Children will poke at this: the front guard of a 520 mm fan head. Datum: the head's tilt axis, on the fan axis; z points forward.

- It sits on the rear housing at z = 17 mm, inside a band of 257.9 mm radius.
- Eight screws, 3.5 × 9.5 mm with 6.6 mm heads, go in from the front at 252 mm radius, 24° either side of top, bottom, left and right.
- At left and right the housing has a pocket 10.4 mm wide, open to the front, 252 to 257 mm from the axis. A loose square nut in it reaches z = 5 mm and must not come out.
- Turning parts: blade tips at 228 mm radius up to z = 27; hub to z = 33; a nut of 19 mm radius to z = 50.
- A 9 mm rod must not pass. A 50 N push on the middle must not reach the turning parts.
- Nothing beyond z = 75 mm.
- 100,000 a year, in a material that may shrink differently from the housing's.

An injection moulding in polypropylene gives rings, spokes and rim in one piece. Eighteen rings at 10 mm pitch, about 2.4 mm thick, leave 7.8 mm at most, so the 9 mm rod stays out.

The 50 N push sets the depth. Thirty-six swept spokes, 16 mm deep, run from the centre disc to the rim; the rings are only 5 mm deep. The spokes' back edges lie at z = 40, 7 mm ahead of the hub. The disc is 5.9 mm ahead of the nut. Its deflection under 50 N still has to be tested.

The solid rim closes the sides from the blade tips forward. Tapered grooves in it, open to the front, let the screwdriver reach the flange. The screw holes are radial slots, 5.4 × 3.8 mm: a shrinkage difference of 0.3 % moves a screw by 0.003 × 252 = 0.8 mm, which the slot takes up.

Two tongues enter the side pockets and end 0.4 mm short of the nuts. They also key the grille.

The model, in build123d:

```python
"""Front grille."""

from functools import cache
from math import cos, radians, sin, tan
from build123d import *

WALL, DRAFT = 2.5, 0.6
BAND_R = 260
SEAT_Z = 17
FRONT = 56
GRILLE_PITCH = 10
GRILLE_T = 2.4
RING_DEPTH = 5
SPOKE_T = 2.6
SHROUD_R, SHROUD_KNEE, NOSE_R, FLANGE_R, FLANGE_T, GROOVE_R = 254.5, 40, 249, 256.2, 2, (5.5, 10.5)
FRONT_SPOKES, FRONT_DEPTH, SPOKE_SWEEP, DISC_R, DISC_FLAT_R, DISC_RISE, MOUTH_R = 36, 16, 30, 53, 36, 2.4, 241
SCREW_R = 252
SCREW_OFF_AXIS = 24
SCREW_SLOT = (5.4, 3.8)
RIM_SCREWS = [quarter + side * SCREW_OFF_AXIS for quarter in range(0, 360, 90) for side in (-1, 1)]
NUT_FLATS = 10


def polar(r, angle):
    return r * cos(radians(angle)), r * sin(radians(angle))


def slope(height, angle=DRAFT):
    return height * tan(radians(angle))


def turned(*corners):
    """A solid of revolution about Z through (r, z) corners; a corner in a list is the middle of an arc."""
    with BuildPart() as body:
        with BuildSketch(Plane.XZ):
            with BuildLine():
                for before, corner, after in zip(corners[-1:] + corners, corners, corners[1:] + corners[:1]):
                    if isinstance(corner, list):
                        ThreePointArc(before, tuple(corner), after)
                    elif not isinstance(after, list):
                        Line(corner, after)
            make_face()
        revolve(axis=Axis.Z)
    return body.part


def drafted(outline, z0, z1, draft=DRAFT):
    """An outline at the root z0, drawn to the tip z1 with draft."""
    with BuildPart() as body:
        extrude(outline, abs(z1 - z0), dir=(0, 0, 1), taper=draft)
        if z1 < z0:
            mirror(about=Plane.XY, mode=Mode.REPLACE)
    return Pos(0, 0, z0) * body.part


def hoop(r, width, z0, z1):
    """A ring rib, of that width at its root z0 and thinner at its tip z1."""
    tip = width / 2 - slope(abs(z1 - z0))
    return turned((r - width / 2, z0), (r + width / 2, z0), (r + tip, z1), (r - tip, z1))


def front_lattice():
    """Rings and swept spokes round the centre disc"""
    deep, rim = FRONT - FRONT_DEPTH, SHROUD_R - 3
    with BuildSketch() as plan:
        with BuildLine():
            offset(ThreePointArc(polar(DISC_R - 5, -SPOKE_SWEEP), polar((DISC_R + MOUTH_R) / 2, -0.6 * SPOKE_SWEEP), polar(BAND_R, 2)), SPOKE_T / 2)
        make_face()
    spoke = drafted(plan.sketch, FRONT + 2, deep - 2)
    with BuildPart() as window:
        add(hoop((DISC_R + SHROUD_R) / 2, SHROUD_R - DISC_R, deep - 1, FRONT + 1))
        add([spoke, Rot(0, 0, 360 / FRONT_SPOKES) * spoke], mode=Mode.SUBTRACT)
        add(window.solids().sort_by(SortBy.VOLUME)[0], mode=Mode.REPLACE)
        add([hoop(r, GRILLE_T, FRONT + 2, FRONT - RING_DEPTH) for r in range(DISC_R + 9, MOUTH_R - 5, GRILLE_PITCH)], mode=Mode.SUBTRACT)
    with BuildPart() as lattice:
        add(turned((0, FRONT + DISC_RISE), (DISC_FLAT_R, FRONT + DISC_RISE), (DISC_R - 1, FRONT), (MOUTH_R + 1, FRONT), (NOSE_R - 1.5, FRONT - 2), (rim, deep),
                   (DISC_R - WALL + 0.3, deep), (DISC_R - WALL, FRONT - WALL), (DISC_FLAT_R, FRONT + DISC_RISE - WALL), (0, FRONT + DISC_RISE - WALL)))
        with PolarLocations(0, FRONT_SPOKES, start_angle=1):
            add(window.part, mode=Mode.SUBTRACT)
    return lattice.part


@cache
def make_front_grille():
    flange_top, screws = SEAT_Z + FLANGE_T, [polar(SCREW_R, angle) for angle in RIM_SCREWS]
    with BuildSketch() as tongue:
        Rectangle(3.2, NUT_FLATS + 0.1)
    with BuildPart() as room:
        add(turned((0, SEAT_Z - 1), (SHROUD_R - WALL + 0.1, SEAT_Z - 1), (SHROUD_R - WALL - 1.2, SHROUD_KNEE), (NOSE_R - 1.7, FRONT - WALL), (MOUTH_R, FRONT - WALL), (MOUTH_R - 0.1, FRONT + 1), (0, FRONT + 1)))
        with Locations(*screws):
            add(turned((0, SEAT_Z - 2), (GROOVE_R[0] + 1.6, SEAT_Z - 2), (GROOVE_R[1] + WALL, FRONT + 2), (0, FRONT + 2)), mode=Mode.SUBTRACT)
    with BuildPart() as grille:
        add(turned((0, SEAT_Z), (FLANGE_R, SEAT_Z), (FLANGE_R - 0.05, flange_top), (SHROUD_R, flange_top), (SHROUD_R - 1.3, SHROUD_KNEE), (NOSE_R, FRONT), (0, FRONT)))
        fillet(grille.edges().filter_by(GeomType.CIRCLE).sort_by(Axis.Z)[-2], 70)
        fillet(grille.edges().sort_by(Axis.Z)[-1], 3)
        add(room.part, mode=Mode.SUBTRACT)
        with Locations(*screws):
            add(turned((0, flange_top), (GROOVE_R[0], flange_top), (GROOVE_R[1], FRONT + 1), (0, FRONT + 1)), mode=Mode.SUBTRACT)
        # Radial slots take up the difference in shrinkage from the housing
        with BuildSketch(Plane.XY.offset(SEAT_Z)):
            with Locations(*[Rot(0, 0, angle) * Pos(SCREW_R, 0) for angle in RIM_SCREWS]):
                SlotOverall(*SCREW_SLOT)
        extrude(amount=FLANGE_T, mode=Mode.SUBTRACT)
        # Two tongues enter the nut pockets: they key the grille and shut the nuts in
        with PolarLocations(FLANGE_R - 1.8, 2):
            add(drafted(tongue.sketch, SEAT_Z, NUT_FLATS / 2 + 0.4, 3))
        add(front_lattice())
    return grille.part


result = make_front_grille()
```
